Under a steering spindle's housing, something has to clamp the bearings' outer rings upward so that the fork has no end play. Taking the housing's lower face as datum, the bore is 42 mm, the lower outer ring lies 2 mm inside it and begins at 29 mm diameter, four M3 threads 8 mm deep sit on a 51 mm circle, and the housing is 60 mm across; a 26 mm shaft collar turns in the middle and a 54 mm pulley hub turns 5 mm below. When the base is lifted, a fork of about 1.1 kg hangs on this part; the room is dry, and three are needed a year.

The load is small; what counts is that the screws press on the bearing ring and on nothing else. A spigot 3 mm long enters the bore by 2 mm and meets the ring, which leaves a 1 mm gap between rim and housing. Without that gap the rim could seat first and leave the ring loose.

The spigot is 41.9 mm across, an easy fit in the bore. Its 36 mm opening clears both the turning inner ring and the shaft's collar.

The rim is 60 mm wide, like the housing, and 3 mm thick. Countersunk M3 screws sit flush in it, so the whole part reaches only 4 mm below the housing and stays 1 mm clear of the turning hub. It is turned from 6061-T6, with spigot, rim and bore in one chucking, and then drilled.

The part in CadQuery (millimetres):

```python
"""Bearing cap. z = 0 is its underside, 4 mm below the housing's lower face, and the spigot points up; BEARING_CAP_Z and STEER_BEARING_Z are heights above the floor."""

import math
import cadquery as cq

SEAT_LEAD_IN = 0.3
CLEAR = {2.5: 2.9, 3: 3.4, 4: 4.5, 5: 5.5, 6: 6.6, 8: 9}  # clearance holes
COUNTERSINK = {3: 6.8, 6: 13.5}  # for ISO 10642
BEARING_CAP_D = 60
BEARING_CAP_Z = 138
BEARING_CAP_T = 3
BEARING_CAP_SCREW_R = 25.5
HOUSING_SCREW_TURN = 22.5
STEER_BEARING = (20, 42, 12)  # 7004, a matched pair, back to back
STEER_BEARING_Z = 144
SHOULDER_D = 36


def polar(r, angle):
    return r * math.cos(math.radians(angle)), r * math.sin(math.radians(angle))


def ring_of(r, count, start=0):
    return [polar(r, start + 360 * k / count) for k in range(count)]


BEARING_CAP_SCREWS = ring_of(BEARING_CAP_SCREW_R, 4, HOUSING_SCREW_TURN + 45)
RING_FIT = 0.1  # clearance of what only abuts a bearing's ring
BEARING_CAP_H = STEER_BEARING_Z - BEARING_CAP_Z

spigot = (
    cq.Workplane("XY")
    .circle((STEER_BEARING[1] - RING_FIT) / 2)
    .circle(SHOULDER_D / 2)
    .extrude(BEARING_CAP_H)
    .faces(">Z")
    .edges()
    .chamfer(SEAT_LEAD_IN)
)

cap = (
    cq.Workplane("XY")
    .circle(BEARING_CAP_D / 2)
    .extrude(BEARING_CAP_T)
    .edges("%CIRCLE")
    .chamfer(SEAT_LEAD_IN)
    .faces(">Z")
    .workplane()
    .hole(SHOULDER_D)
    .union(spigot)
)

# the screws enter from the underside, where the workplane's y axis points to -y
underside = cq.Plane(origin=(0, 0, 0), xDir=(1, 0, 0), normal=(0, 0, -1))
cap = (
    cap.copyWorkplane(cq.Workplane(underside))
    .pushPoints([(x, -y) for x, y in BEARING_CAP_SCREWS])
    .cskHole(CLEAR[3], COUNTERSINK[3], 90)
)

result = cap
```
